This is the load-carrying platform of a small indoor four-wheel robot for students; 5,000 are needed a year. Datum: the middle of its flat underside, x lengthwise, y across.

- Four motor brackets bolt up against the underside. Their M3 screws stand at x ±55.5 and ±70.5, y ±21.5. Heads are on top, 5.6 mm across and 1.8 mm high, drawn to 150 N.
- Each screw is 10 mm long and also passes a 1.5 mm flange and a 4 mm nut.
- Each bracket has two locating nibs, 3.0 mm across and 0.8 mm high, at x ±52.5 and ±73.5, y ±16. They must hold it within 0.5° with the screws loose.
- Motor straps come within 0.9 mm of the underside, so nothing may project below it.
- Wheel rims stand at y ±54.8 and rise above the platform.
- Students mount 0.5 kg of bare circuit boards and batteries on top, with M3 screws. They need at least 160 × 80 mm.

Bare circuit boards are mounted on this platform, so it should insulate. That alone does not prevent a short: the eight steel screw heads stand 1.8 mm above the top, and each steel bracket joins two of them. Boards must go on 5 mm nylon spacers, which leave 3.2 mm over the heads, and batteries between x ±50, clear of them. I choose 4 mm phenolic laminate, 190 × 95 mm, which leaves 7.3 mm to each rim. The screws allow 4.5 mm at most.

Strength is no issue: 5 N in the middle of the 111 mm between inner screws gives 0.6 MPa. Under a screw head, 150 N on the ring outside a 3.4 mm hole is about 10 MPa.

The nibs enter blind seats, 3.1 mm across and 1.4 mm deep. Over their 21 mm spacing, 0.1 mm of play allows 0.3°. The seats leave 2.6 mm of sheet above them, so the top stays closed.

Six more 3.4 mm holes, at x 0 and ±82 in the same two rows, take equipment. The sheet is drilled and cut on a router with the underside up, so seats, holes and outline come from one set-up. The corners have a 1 mm radius.

CAD program (build123d, mm):

```python
"""Deck."""

from build123d import *

UP = (Align.CENTER, Align.CENTER, Align.MIN)
WHEELBASE = 148
CORNERS = {"front left": (1, 1), "front right": (1, -1), "rear right": (-1, -1), "rear left": (-1, 1)}
DECK_L, DECK_W, DECK_T = 190, 95, 4
DECK_R = 1
DECK_HOLE = 3.4
ROW_Y = 21.5
SCREW_PITCH = 15
SPARE_X = 82
NIB_SEAT, NIB_SEAT_H = 3.1, 1.4  # blind, in the underside, for the clamps' nibs
LOCATOR_X = 11
CLAMP_X = WHEELBASE / 2 - LOCATOR_X
NIB_X = 10.5
NIB_Y = -5.5
SCREW_SPOTS = [(sx * CLAMP_X + side * SCREW_PITCH / 2, sy * ROW_Y) for sx, sy in CORNERS.values() for side in (-1, 1)]
NIB_SPOTS = [(sx * CLAMP_X + side * NIB_X, sy * (ROW_Y + NIB_Y)) for sx, sy in CORNERS.values() for side in (-1, 1)]
DECK_HOLES = SCREW_SPOTS + [(x, y) for x in (-SPARE_X, 0, SPARE_X) for y in (-ROW_Y, ROW_Y)]

with BuildPart() as deck:
    with BuildSketch():
        RectangleRounded(DECK_L, DECK_W, DECK_R)
        with Locations(*DECK_HOLES):
            Circle(DECK_HOLE / 2, mode=Mode.SUBTRACT)
    extrude(amount=DECK_T)
    with Locations(*NIB_SPOTS):
        Cylinder(NIB_SEAT / 2, NIB_SEAT_H, align=UP, mode=Mode.SUBTRACT)

result = deck.part
```
